- Function: connects a steering servo's lever to one wheel's steering arm on a small field robot.
- Ball centres are 105.1 mm apart with the wheels straight.
- At each end goes a bought ball end: its shank's face is 27 mm from the ball's centre, with an M5 thread 11 mm deep. A 2.5 mm thin nut locks it.
- Toe is set by hand: each end must allow 2 mm in and 2 mm out from its middle place.
- The locking nuts are tightened with the rod in place, so something must keep it from turning.
- Load: 300 N push or pull, when a stone strikes the outer edge of a tyre.
- It works beside the wheel in soil and dew.
- Volume: four a year.

Working inward from the balls: 105.1 less two shanks of 27 leaves 51.1 mm between the ball ends. With 8 mm of thread engaged at the middle setting, 2 mm either way means 6 to 10 mm, which suits an 11 mm deep thread. Each threaded end is 15 mm long, so 7 mm shows: 2.5 for the nut and the rest for a neck and for setting. That leaves a body of 37.1 mm.

The rod is turned from 8 mm 303 stainless bar, which needs no coating that stones would chip. Each M5 thread ends in a 3.8 mm neck, 2 mm long, so the die can run out before the shoulder. The neck is the weakest section: 300 N / 11.3 mm² = 27 MPa.

A 3 mm cross hole in the middle takes a tommy bar, which holds the rod while the nuts are tightened. It needs no flats, and a pin from any toolbox fits.

The part in OpenSCAD (millimetres):

```openscad
// Tie rod.

$fn = 96;

KINGPIN_X = 143.5;
ARM_BALL = [-30, 82];
SERVO_Y = 38;
LEVER_BALL = [8.5, 48];
ROD_END_L = 27;
ROD_THREAD = 15;
ROD_ENGAGED = 8;  // each end can be set 2 in or out
TIE_ROD_L = norm([KINGPIN_X + ARM_BALL[0] - LEVER_BALL[0], ARM_BALL[1] - SERVO_Y - LEVER_BALL[1]])
    - 2 * (ROD_END_L + ROD_THREAD - ROD_ENGAGED);

thread_d = 5;
neck_d = 3.8;
neck_l = 2;
body_d = 8;
edge = 0.6;
bar_hole_d = 3;


// A shaft with a necked thread at each end, chamfered at both ends.
module stepped(length) {
    top = length + ROD_THREAD;
    rotate_extrude()
        polygon([
            [0, -ROD_THREAD],
            [thread_d / 2 - edge, -ROD_THREAD],
            [thread_d / 2, -ROD_THREAD + edge],
            [thread_d / 2, -neck_l],
            [neck_d / 2, -neck_l],
            [neck_d / 2, 0],
            [body_d / 2, 0],
            [body_d / 2, length],
            [neck_d / 2, length],
            [neck_d / 2, length + neck_l],
            [thread_d / 2, length + neck_l],
            [thread_d / 2, top - edge],
            [thread_d / 2 - edge, top],
            [0, top]
        ]);
}


difference() {
    stepped(TIE_ROD_L);
    // for a tommy bar
    translate([0, 0, TIE_ROD_L / 2])
        rotate([0, 90, 0])
            cylinder(d = bar_hole_d, h = body_d + 2, center = true);
}
```
